Upper housing of a mini servo: it covers the gears, holds their upper supports and carries the servo in its tray. Datum: centre of the lower rim, z up.

- Tray: cut-out 36.5 x 15.5 mm, face at z = 5; four 4.2 mm rubber grommets at 43.2 x 7.6 mm, slipped in from the ends.
- Ball bearing 6 x 10 x 2.5 at x = -6.5, from z = 11.6; above it an O-ring 5.8 x 0.8 on the 6 mm shaft.
- Two knurled bushes, 3.04 x 1.6 mm, at x = 2.1 and 8.7, from z = 11.6.
- Two 1.6 mm pegs of the deck below, at (15.6, 2.4) and (-15.6, -2.4), set its position.
- The deck's top is at z = 1.2; its edge runs 1.15 mm inside the rim and the screw holes. Round that edge, from z = 0, lies a silicone seal 0.5 mm wide and 0.85 mm high.
- Four 1.6 mm tapping screws at (±16.1, ±5.6) reach z = 6.6.
- Largest gear: 12.5 mm across at x = -6.5, z = 4.1 to 8.
- Disc on the shaft: its hub, 9 mm across, starts at z = 16.3.
- Label on top: 7.6 x 11.8 x 0.1 mm, centred at x = 6.9.
- Load: 93 N sideways at z = 19.5.
- Wet grass; 20,000 yearly.

Seats, lugs and screw holes in one piece, 20,000 times a year, call for injection moulding. PA6-GF30 is stiff enough to hold the bearing. The mould parts at the lugs' underside, and the outside drafts 0.6° both ways from there. Walls are mostly about 1 mm.

The lugs are 2 mm thick. The side pull acts 13.5 mm above their middle and puts 93 x 13.5 / 7.6 / 2 = 83 N on one hole. At the root, 3.6 mm away, half a lug's width sees about 60 MPa. Keyholes let the rubber grommets slip in from the ends.

The bearing's seat is 9.95 mm for a light press, and the O-ring's seat of 7.3 mm squeezes the cord by a fifth. Ribs tie the bush bosses to the walls. One peg enters a round hole; the other enters a slot along the line between them, so it sets only the angle. The screws cut their thread in 1.28 mm pilots.

CAD program (CadQuery, mm):

```python
"""Top case. Heights are measured from the base of the servo: the lower rim is at z = 14.8."""

import math
import cadquery as cq

LENGTH, WIDTH, CORNER_R = 36, 15, 0.6
WALL = 1
DRAFT = 0.6
MIDDLE_TOP = 14.8
LEAD_IN = 0.3
TAB_LEAD_IN = 0.2
LUG_Z, LUG_T, LUG_SPAN, LUG_R = 19.8, 2, 49, 0.9
LUG_PITCH_X, LUG_PITCH_Y, LUG_HOLE_D, LUG_SLOT, LUG_SLOT_R = 43.2, 7.6, 4.2, 2.7, 1
LUG_EDGE_R, LUG_TIP_R, LUG_BLEND_R = 0.2, 0.4, 0.4
SHOULDER_Z, LEDGE_Z, LEDGE_FROM, LEDGE_TO, LEDGE_STEP, LEDGE_LEAN = 25.3, 28.4, -10, 9.5, 0.9, 0.2
HUMP_TOP, HUMP_W, HUMP_FROM, HUMP_TO = 28.9, 13.2, -13.9, 14.2
HUMP_FOOT_FROM, HUMP_FOOT_TO, HUMP_FOOT_W, HUMP_END_WALL = -15.5, 16.2, 13.4, 0.7
PAD_FROM, PAD_TO, PAD_W, PAD_TOP, PAD_DRAFT = 2.4, 11.4, 13.15, 29.2, 3
PAD_RIM, PAD_RECESS, PAD_RECESS_R = 0.45, 0.15, 0.5
EDGE_R = 0.25
BOSS_D, BOSS_TOP_D, BOSS_TOP = 11.6, 11.2, 30.7  # round the output shaft, under the disc
CEILING = HUMP_TOP - WALL
RIB_T = 0.8
SCREW_INSET = 1.9
SCREW_X, SCREW_Y = LENGTH / 2 - SCREW_INSET, WIDTH / 2 - SCREW_INSET
SCREW_D = 1.6
SCREW_HOLE_D, SCREW_PILOT_D, SCREW_PILOT_DEPTH = 1.8, 0.8 * SCREW_D, 6.5
SEAL_LAND = 0.45
GROOVE_DEPTH = 0.65
WHEEL_A_MODULE, MOTOR_PINION_TEETH, WHEEL_A_TEETH = 0.3, 7, 37
PINION_C_MODULE, PINION_C_TEETH, OUTPUT_WHEEL_TEETH = 0.4, 13, 30
OUTPUT_X = -6.5
CENTRE_X = OUTPUT_X + PINION_C_MODULE * (PINION_C_TEETH + OUTPUT_WHEEL_TEETH) / 2
MOTOR_X = CENTRE_X + WHEEL_A_MODULE * (WHEEL_A_TEETH + MOTOR_PINION_TEETH) / 2
PRESS_IN_PLASTIC = 0.05
GEAR_CHAMFER = 0.1
BUSH_D = 3
BUSH_L = 1.6
BUSH_BOSS_D = 5
UPPER_BEARING_BORE, UPPER_BEARING_OUTSIDE, UPPER_BEARING_WIDTH, UPPER_BEARING_Z = 6, 10, 2.5, 26.4
UPPER_SEAT_D = UPPER_BEARING_OUTSIDE - PRESS_IN_PLASTIC
SHAFT_SEAL_SEAT_D = 7.3
SHAFT_SEAL_SEAT_H = 1
SHAFT_HOLE_D = 6.3
DECK_TOP, DECK_CLAMP = 16, 0.03  # the top case's bosses press so far onto it
PEG_X = 15.6
PEG_Y = 2.4
PEG_D = 1.6
PEG_PLAY = 0.04
PEG_SLOT_PLAY = 0.3
PEG_BOSS_R, SLOT_BOSS_R = 1.6, 1.8
SCREW_SPOTS = [(i * SCREW_X, j * SCREW_Y) for i in (-1, 1) for j in (-1, 1)]
PEG_SPOTS = [(i * PEG_X, i * PEG_Y) for i in (1, -1)]
BUSH_Z = UPPER_BEARING_Z


def level(z):
    return cq.Workplane("XY", origin=(0, 0, z))


def turned(profile):
    """A round piece, from the (diameter, height) corners of its section."""
    return cq.Workplane("XZ").polyline([(d / 2, z) for d, z in profile]).close().revolve(360, (0, 0, 0), (0, 1, 0))


def rounded_rectangle(length, width, radius):
    return cq.Sketch().rect(length, width).vertices().fillet(radius)


def case_outline(z):
    return level(z).placeSketch(rounded_rectangle(LENGTH, WIDTH, CORNER_R))


def joint_outline(z, inset):
    """A line so far inside the rim of the case, which passes as far inside the four screw holes."""
    notch, turn = SCREW_HOLE_D / 2 + inset, SCREW_INSET - inset
    side_end, end_top = SCREW_X - notch - turn, SCREW_Y - notch - turn
    end, side = SCREW_X + turn, SCREW_Y + turn
    notch_x, notch_y = SCREW_X - notch, SCREW_Y - notch
    return (
        level(z)
        .moveTo(end, -end_top)
        .lineTo(end, end_top)
        .tangentArcPoint((SCREW_X, notch_y), relative=False)
        .tangentArcPoint((notch_x, SCREW_Y), relative=False)
        .tangentArcPoint((side_end, side), relative=False)
        .lineTo(-side_end, side)
        .tangentArcPoint((-notch_x, SCREW_Y), relative=False)
        .tangentArcPoint((-SCREW_X, notch_y), relative=False)
        .tangentArcPoint((-end, end_top), relative=False)
        .lineTo(-end, -end_top)
        .tangentArcPoint((-SCREW_X, -notch_y), relative=False)
        .tangentArcPoint((-notch_x, -SCREW_Y), relative=False)
        .tangentArcPoint((-side_end, -side), relative=False)
        .lineTo(side_end, -side)
        .tangentArcPoint((notch_x, -SCREW_Y), relative=False)
        .tangentArcPoint((SCREW_X, -notch_y), relative=False)
        .tangentArcPoint((end, -end_top), relative=False)
        .close()
    )


def side_profile(drop):
    """The top case from the side, with its sloping shoulders, drawn out past both sides."""
    end = LENGTH / 2
    return (
        cq.Workplane("XZ", origin=(0, WIDTH, 0))
        .polyline([
            (-end, 0), (end, 0), (end, SHOULDER_Z - drop),
            (LEDGE_TO + LEDGE_LEAN - drop, LEDGE_Z - LEDGE_STEP - drop), (LEDGE_TO - drop, LEDGE_Z - drop),
            (LEDGE_FROM, LEDGE_Z - drop), (-end, SHOULDER_Z - drop),
        ])
        .close()
        .extrude(2 * WIDTH)
    )


def hump(inset):
    """The hump over the gears, from its foot to its top."""
    foot_x, top_x = (HUMP_FOOT_FROM + HUMP_FOOT_TO) / 2, (HUMP_FROM + HUMP_TO) / 2
    ends = 2 * inset * HUMP_END_WALL
    return (
        level(SHOULDER_Z - inset)
        .center(foot_x, 0)
        .rect(HUMP_FOOT_TO - HUMP_FOOT_FROM - ends, HUMP_FOOT_W - 2 * inset)
        .workplane(offset=HUMP_TOP - SHOULDER_Z)
        .center(top_x - foot_x, 0)
        .rect(HUMP_TO - HUMP_FROM - ends, HUMP_W - 2 * inset)
        .loft()
    )


def mounting_lugs():
    """Mounting lugs, with keyholes for rubber grommets."""
    keyholes = (
        level(LUG_Z)
        .rarray(LUG_PITCH_X, LUG_PITCH_Y, 2, 2)
        .circle(LUG_HOLE_D / 2)
        .extrude(LUG_T)
        .rarray(LUG_SPAN, LUG_PITCH_Y, 2, 2)
        .rect(LUG_SPAN - LUG_PITCH_X, LUG_SLOT)
        .extrude(LUG_T)
    )
    lugs = level(LUG_Z).placeSketch(rounded_rectangle(LUG_SPAN, WIDTH, LUG_R)).extrude(LUG_T, taper=DRAFT).cut(keyholes)
    lugs = lugs.edges("|Z").filter(lambda e: abs(e.Center().x) > LUG_PITCH_X / 2 + 1).fillet(LUG_SLOT_R)
    lugs = lugs.edges().filter(
        lambda e: e.BoundingBox().zlen > LUG_T / 2
        and abs(e.Center().x) > LUG_SPAN / 2 - 0.1
        and abs(e.Center().y) < WIDTH / 2 - 1.5 * LUG_R
    ).fillet(LUG_TIP_R)
    return lugs.faces(">Z").edges().fillet(LUG_EDGE_R)


def top_case_skin():
    """The top case before it is hollowed."""
    skin = case_outline(LUG_Z).extrude(LEDGE_Z - LUG_Z + 1, taper=DRAFT).intersect(side_profile(0))
    skin = skin.edges().filter(lambda e: e.BoundingBox().zmin > SHOULDER_Z - 0.1).fillet(EDGE_R)
    skin = skin.union(case_outline(LUG_Z).extrude(MIDDLE_TOP - LUG_Z, taper=DRAFT))
    skin = skin.union(hump(0).edges().filter(lambda e: e.BoundingBox().zmax > HUMP_TOP - 0.1).fillet(EDGE_R))

    # Label pad and output boss
    pad_x = (PAD_FROM + PAD_TO) / 2
    pad = (
        level(HUMP_TOP - EDGE_R)
        .center(pad_x, 0)
        .rect(PAD_TO - PAD_FROM, PAD_W)
        .extrude(PAD_TOP - HUMP_TOP + EDGE_R, taper=PAD_DRAFT)
    )
    recess = (
        level(PAD_TOP - PAD_RECESS)
        .center(pad_x, 0)
        .placeSketch(rounded_rectangle(PAD_TO - PAD_FROM - 2 * PAD_RIM, HUMP_W - 2 * PAD_RIM, PAD_RECESS_R))
        .extrude(PAD_RECESS)
    )
    boss = turned([(0, HUMP_TOP), (BOSS_D, HUMP_TOP), (BOSS_TOP_D, BOSS_TOP), (0, BOSS_TOP)])
    skin = skin.union(pad).cut(recess).union(boss.translate((OUTPUT_X, 0, 0)))

    # Mounting lugs, and the blends at their roots
    lug_top = LUG_Z + LUG_T
    root = LENGTH / 2 - (LUG_T + LUG_BLEND_R) * math.tan(math.radians(DRAFT))
    blend_section = (
        cq.Sketch()
        .rect(2 * (root + LUG_BLEND_R), 2 * LUG_BLEND_R)
        .push([(i * (root + LUG_BLEND_R), LUG_BLEND_R) for i in (-1, 1)])
        .circle(LUG_BLEND_R, mode="s")
    )
    blends = (
        cq.Workplane("XZ", origin=(0, WIDTH / 2 - CORNER_R, lug_top))
        .placeSketch(blend_section)
        .extrude(WIDTH - 2 * CORNER_R)
    )
    return skin.union(mounting_lugs()).union(blends)


bearing_top, on_deck = UPPER_BEARING_Z + UPPER_BEARING_WIDTH, DECK_TOP - DECK_CLAMP

# The gear room, less what stands in it
room = side_profile(WALL).union(hump(WALL))
room = room.intersect(joint_outline(MIDDLE_TOP, WALL).extrude(LEDGE_Z - MIDDLE_TOP, taper=DRAFT))
for end, radius in ((1, PEG_BOSS_R), (-1, SLOT_BOSS_R)):
    room = room.cut(
        level(on_deck)
        .center(end * LENGTH / 2, end * WIDTH / 2)
        .placeSketch(rounded_rectangle(LENGTH - 2 * (PEG_X - radius), WIDTH - 2 * (PEG_Y - radius), radius))
        .extrude(CEILING - on_deck, taper=-DRAFT)
    )
rib_h = CEILING - UPPER_BEARING_Z
ribs = (
    level(UPPER_BEARING_Z)
    .moveTo(OUTPUT_X, 0)
    .circle(UPPER_BEARING_OUTSIDE / 2 + WALL)
    .extrude(rib_h)
    .moveTo(OUTPUT_X, 0)
    .rect(UPPER_BEARING_BORE + WALL, WIDTH)
    .extrude(rib_h)
    .pushPoints([(CENTRE_X, 0), (MOTOR_X, 0)])
    .circle(BUSH_BOSS_D / 2)
    .extrude(rib_h)
    .pushPoints([(CENTRE_X, 0), (MOTOR_X, 0)])
    .rect(RIB_T, WIDTH)
    .extrude(rib_h)
    .moveTo((OUTPUT_X + MOTOR_X) / 2, 0)
    .rect(MOTOR_X - OUTPUT_X, BUSH_D)
    .extrude(rib_h)
)
case = top_case_skin().cut(room.cut(ribs))

# With the edge of the deck, this rebate forms the groove of the upper seal
case = case.cut(joint_outline(MIDDLE_TOP, SEAL_LAND).extrude(GROOVE_DEPTH))

# Seats of the upper bearing and the shaft seal
seat = turned([
    (0, UPPER_BEARING_Z), (UPPER_SEAT_D + 2 * LEAD_IN, UPPER_BEARING_Z), (UPPER_SEAT_D, UPPER_BEARING_Z + LEAD_IN),
    (UPPER_SEAT_D, bearing_top), (SHAFT_SEAL_SEAT_D + 2 * GEAR_CHAMFER, bearing_top), (SHAFT_SEAL_SEAT_D, bearing_top + GEAR_CHAMFER),
    (SHAFT_SEAL_SEAT_D, bearing_top + SHAFT_SEAL_SEAT_H), (SHAFT_HOLE_D, bearing_top + SHAFT_SEAL_SEAT_H), (SHAFT_HOLE_D, BOSS_TOP), (0, BOSS_TOP),
])
case = case.cut(seat.translate((OUTPUT_X, 0, 0)))
case = case.cut(level(BUSH_Z).pushPoints([(CENTRE_X, 0), (MOTOR_X, 0)]).circle(BUSH_D / 2).extrude(BUSH_L))

# A hole and a slot for the deck's pegs, and the holes of the case screws
peg_hole = level(on_deck).moveTo(*PEG_SPOTS[0]).circle((PEG_D + PEG_PLAY) / 2).extrude(SCREW_PILOT_DEPTH)
peg_slot = (
    level(on_deck)
    .moveTo(*PEG_SPOTS[1])
    .slot2D(PEG_SLOT_PLAY + PEG_D + PEG_PLAY, PEG_D + PEG_PLAY, math.degrees(math.atan2(PEG_Y, PEG_X)))
    .extrude(SCREW_PILOT_DEPTH)
)
case = case.cut(peg_hole).cut(peg_slot)
boss_faces = case.faces("|Z").filter(lambda f: abs(f.Center().z - on_deck) < 0.01).vals()
case = case.newObject([edge for face in boss_faces for hole in face.innerWires() for edge in hole.Edges()]).chamfer(TAB_LEAD_IN)
screw_hole = turned([
    (0, MIDDLE_TOP), (SCREW_HOLE_D, MIDDLE_TOP), (SCREW_HOLE_D, DECK_TOP), (SCREW_PILOT_D, DECK_TOP + LEAD_IN),
    (SCREW_PILOT_D, DECK_TOP + SCREW_PILOT_DEPTH), (0, DECK_TOP + SCREW_PILOT_DEPTH),
])
for x, y in SCREW_SPOTS:
    case = case.cut(screw_hole.translate((x, y, 0)))

result = case
```
